- Guides the six 12 mm balls that lock a tool's stud to a robot. Datum: tool's seating face z = 0, depth into the changer.
- Balls: centres at z = 25, 15 mm from the axis when locked, free to move out 3.8 mm. They must not fall out when the stud is away.
- Stud: 24.7 mm collar, enters from the front, often slightly off centre.
- Front plate: 75 mm hole, 13 thick, and only this plate may touch the tool.
- Housing behind it at z = 13: 50 mm bore, six M5 on a 62 mm circle.
- Lock piston: slides over the cage in that bore, reaching forward to z = 17; its hollow is 39.7 mm across at the narrowest. The space round the balls must breathe.
- The balls push the cage forward with up to 7.1 kN together.
- Greased; some coolant gets in. Yearly need: 200.

Turned from 420 stainless, drilled while soft, then hardened and ground where it centres. The ball holes would wear in a soft cage, since the loaded balls bear on their front walls.

The flange is 74.8 mm across and starts 0.5 mm behind the seating face, so the tool never rests on it. A short spigot centres it in the 50 mm bore. The six M5 screws share the 7.1 kN at about 1.2 kN each.

The sleeve is 39 mm outside, which clears the piston's hollow, and 25 mm inside for the stud. A 1.5 mm chamfer at the mouth leads the stud in.

Each ball hole is 12.2 mm wide and narrows to 11.6 mm near the bore. That lip keeps the ball in. At the balls' seated radius 3.1 mm of metal stands between neighbouring holes, and it thins to about 1 mm at the bore. A 2.5 mm vent through the flange lets the space behind breathe.

The model, in CadQuery:

```python
"""Ball cage."""

from math import radians, tan
import cadquery as cq

POINT = tan(radians(31))  # height of a 118 degree drill point per radius

PLATE_T = 13
M5_SEAT = (10, 5.5)
NOSE_BORE = 50
CAGE_D, CAGE_SINK, CAGE_SPIGOT_L, SLEEVE_D, CAGE_END = 75, 0.5, 3, 39, 35
VENT_D, VENT_R = 2.5, 22
BALL_D = 12
BALL_X = 25
BALLS = 6
BALL_HOLE, BALL_LIP, BALL_LIP_R = 12.2, 11.6, 12.7
BALL_HOLE_X = BALL_X + (BALL_HOLE - BALL_D) / 2  # the loaded balls bear on the holes' front walls
STUD_D = 25
CAGE_SPIGOT_R, CAGE_SPIGOT_END = NOSE_BORE / 2 - 0.02, PLATE_T + CAGE_SPIGOT_L
CAGE_FLANGE = [(CAGE_D / 2 - 1, CAGE_SINK), (CAGE_D / 2 - 0.1, CAGE_SINK + 0.9), (CAGE_D / 2 - 0.1, PLATE_T - 0.5)]
CAGE_BACK = [(CAGE_D / 2 - 0.6, PLATE_T), (CAGE_SPIGOT_R, PLATE_T), (CAGE_SPIGOT_R, CAGE_SPIGOT_END - 0.5), (CAGE_SPIGOT_R - 0.5, CAGE_SPIGOT_END),
             (SLEEVE_D / 2, CAGE_SPIGOT_END), (SLEEVE_D / 2, CAGE_END - 0.8), (SLEEVE_D / 2 - 0.8, CAGE_END)]
CAGE_MOUTH = 1.5

bore = [(STUD_D / 2, CAGE_END), (STUD_D / 2, CAGE_SINK + CAGE_MOUTH), (STUD_D / 2 + CAGE_MOUTH, CAGE_SINK)]
cage = (
    cq.Workplane("XZ")
    .polyline(CAGE_FLANGE + CAGE_BACK + bore).close()
    .revolve(360, (0, 0, 0), (0, 1, 0))
)

# screws and vent, from the flange's front
cage = (
    cage.faces("<Z").workplane(origin=(0, 0, CAGE_SINK))
    .polarArray(31, 0, 360, 6)
    .cboreHole(5.5, M5_SEAT[0], M5_SEAT[1] - CAGE_SINK)
)
cage = (
    cage.faces("<Z").workplane(origin=(0, 0, CAGE_SINK))
    .pushPoints([(VENT_R, 0)])
    .hole(VENT_D)
)

# ball holes, drilled inwards and stopped short to leave a lip
ball_hole = (
    cq.Workplane("XY", origin=(0, 0, BALL_HOLE_X))
    .polyline([
        (SLEEVE_D / 2 + 1, 0),
        (SLEEVE_D / 2 + 1, BALL_HOLE / 2),
        (BALL_LIP_R + (BALL_HOLE - BALL_LIP) / 2 * POINT, BALL_HOLE / 2),
        (BALL_LIP_R, BALL_LIP / 2),
        (SLEEVE_D / 2 - 9, BALL_LIP / 2),
        (SLEEVE_D / 2 - 9, 0),
    ]).close()
    .revolve(360, (0, 0, 0), (1, 0, 0))
)
for k in range(BALLS):
    cage = cage.cut(ball_hole.rotate((0, 0, 0), (0, 0, 1), 30 + 360 / BALLS * k))

result = cage
```
